A motor lead leaves its housing through the end plate. Inside, its wires are soldered to a circuit board, and a tug on the lead must not reach those joints.

Datum: the foot of the plate's inner face, on the machine's centreline; x outward, z up.
- The plate is 9.5 mm thick. It has a notch from below, 15.2 mm wide, centred at y -22, with its roof at z 6.5.
- The lead runs along x at y -25, z 6.5, in a rubber sleeve 6.5 mm outside and 9.5 mm long.
- The roof has a half-round groove of 6 mm diameter for the sleeve, and an M3 thread at x 4.75, y -19.
- A base plate lies at z 0. The part may not touch it.
- The part is fitted from below before the housing goes on that base.
- 120 a year.

The clamp is the missing lower half of the hole: a block that fills the notch and carries the other half of the 6 mm groove. Closed on the 6.5 mm sleeve, it squeezes the rubber by 0.5 mm on to the lead along the full 9.5 mm.

It is 15 mm wide, so it has 0.1 mm a side in the notch and cannot turn on its single screw. Its underside stops at z 0.2, clear of the base. The joint faces meet at z 6.5, which fixes the squeeze however hard the screw is tightened.

The M3 head sits in a counterbore from below, and 1.2 mm of metal remains between that and the groove. The block is milled from aluminium: joint face, groove and hole from one side, the counterbore from the other. Tumbling takes off edges that could cut the rubber.

The model, in build123d:

```python
"""Lead clamp. Takes any pull on the motor lead off its solder joints. Origin at the foot of the end plate's inner face, on the machine's centreline"""

from build123d import *

DOWN = (0, 0, -1)
RIGHT = (1, 0, 0)
HANGS = (Align.CENTER, Align.CENTER, Align.MAX)
CUT = Mode.SUBTRACT
CLEARANCE = {1.6: 1.8, 2: 2.4, 3: 3.4, 4: 4.5, 5: 5.5, 6: 6.6}
COUNTERBORE = {3: 6, 4: 8, 5: 10, 6: 11}


def across(length, middle=0):
    return middle - length / 2, middle + length / 2


LEAD_Y = -25
LEAD_H = 6.5
CLAMP_BORE = 6
CLAMP_Y = -22
CLAMP_W = 15
CLAMP_PLAY = 0.2
CLAMP_SCREW_Y = -19
CLAMP_SINK = 3.5
END_T = 9.5


def facing(way, place):
    """A location whose z points the given way."""
    return Plane(place, z_dir=way).location


def on_face(way, places):
    """Places on a face that looks the given way."""
    return Locations(*[facing(way, p) for p in places])


def underneath(z, places):
    return on_face(DOWN, [(x, y, z) for x, y in places])


def block(x, y, z, mode=Mode.ADD):
    """A pad or pocket between two limits on each axis."""
    with Locations((min(x), min(y), min(z))):
        Box(abs(x[1] - x[0]), abs(y[1] - y[0]), abs(z[1] - z[0]), align=Align.MIN, mode=mode)


def bore(d, depth):
    Cylinder(d / 2, depth, align=HANGS, mode=CUT)


def counterbored(size, sink, through):
    bore(CLEARANCE[size], through)
    bore(COUNTERBORE[size], sink)


with BuildPart() as part:
    block((0, END_T), across(CLAMP_W, CLAMP_Y), (CLAMP_PLAY, LEAD_H))
    with on_face(RIGHT, [(END_T, LEAD_Y, LEAD_H)]):
        bore(CLAMP_BORE, END_T)
    with underneath(0, [(END_T / 2, CLAMP_SCREW_Y)]):
        counterbored(3, CLAMP_SINK, LEAD_H)

result = part.part
```
